A robot's turret may swivel just over ±180°; this sliding piece then passes its blow to a crushable buffer. Heights count from the base's flat top, lengths from mid-slot. The piece slides ±42 mm in a guide 35 high, whose slot is 40.2 wide, but 56 wide over the lowest 9.3 mm and there ±139 long. At each end lies a 25 mm round buffer, its axis 22 high, its face 62 from the middle; it may fold by 48 mm. A rib under the turret, 40 wide, passes at 304 mm radius with its lower face 39 high, under a roof at 69. The rib must get at least 0.5° past 180° and pushes with about 115 kN. Spatter and dust reach the slot. 1,500 a year.

The piece has to slide freely, stay in its slot and survive a blow that folds the buffer. It is milled from one block of pre-hardened 42CrMo4, since a pressed-in pin would put a joint at the most loaded section.

The foot, 55 × 76 and 9 high, is wider than the slot's mouth, so the guide holds it down when the rib pushes above the buffer. It passes under the buffer, whose lowest point is 9.5 high, and reaches 42 + 48 + 38 = 128 mm in a full crush, inside the 139.

The 40 mm square block meets the buffer's face after 42 mm. It ends 36 high, under the rib. Above it a 36 mm round pin rises to 65 and overlaps the rib by 26. The rib gets 42 − 18 − 20 = 4 mm past half a turn, or 0.75°. Bending where pin meets block is 115,000 × 16 / 4,580 = 400 MPa, which this steel bears.

The part in build123d (millimetres):

```python
"""Stop pin."""

from functools import cache
from math import acos, sin, tan
from build123d import *

ADD = Mode.ADD


def outline(*corners):
    """A sketch through corners (x, y) or (x, y, radius)."""
    points, runs = [Vector(*c[:2]) for c in corners], []
    for k, (corner, p) in enumerate(zip(corners, points)):
        if len(corner) < 3 or not corner[2]:
            runs.append((p, p))
            continue
        back, on = (points[k - 1] - p).normalized(), (points[(k + 1) % len(points)] - p).normalized()
        r, half = corner[2], acos(back.dot(on)) / 2
        runs.append((p + back * (r / tan(half)), p + (back + on).normalized() * (r / sin(half) - r), p + on * (r / tan(half))))
    edges = []
    for run, after in zip(runs, runs[1:] + runs[:1]):
        if len(run) == 3:
            edges.append(Edge.make_three_point_arc(*run))
        if (after[0] - run[-1]).length > 1e-6:
            edges.append(Edge.make_line(run[-1], after[0]))
    face = Face(Wire(edges))
    return face if face.normal_at().Z > 0 else outline(*corners[::-1])


def rectangle(x0, x1, y0, y1, r=0):
    return outline((x0, y0, r), (x1, y0, r), (x1, y1, r), (x0, y1, r))


def centred(length, width, r=0):
    return rectangle(-length / 2, length / 2, -width / 2, width / 2, r)


def circle(d, x=0, y=0):
    return Face(Wire.make_circle(d / 2, Plane((x, y, 0))))


def slab(sketch, z0, z1, at=Plane.XY, draft=0, mode=ADD):
    """Extrudes a sketch from z0 to z1 above a plane; with draft it narrows toward z1."""
    face, way = at.offset(z0).location * sketch, at.z_dir * (1 if z1 > z0 else -1)
    return extrude(face if face.normal_at().dot(way) > 0 else -face, abs(z1 - z0), taper=draft, mode=mode)


STOP_FOOT, STOP_BLOCK, STOP_PIN = (55, 76, 9), (40, 40, 36), (36, 65)  # the pin's three steps: across, along and height; diameter and height


@cache
def make_stop_pin():
    with BuildPart() as part:
        for across, along, height in (STOP_FOOT, STOP_BLOCK):
            slab(centred(across, along), 0, height)
        slab(circle(STOP_PIN[0]), 0, STOP_PIN[1])
    return part.part


result = make_stop_pin()
```
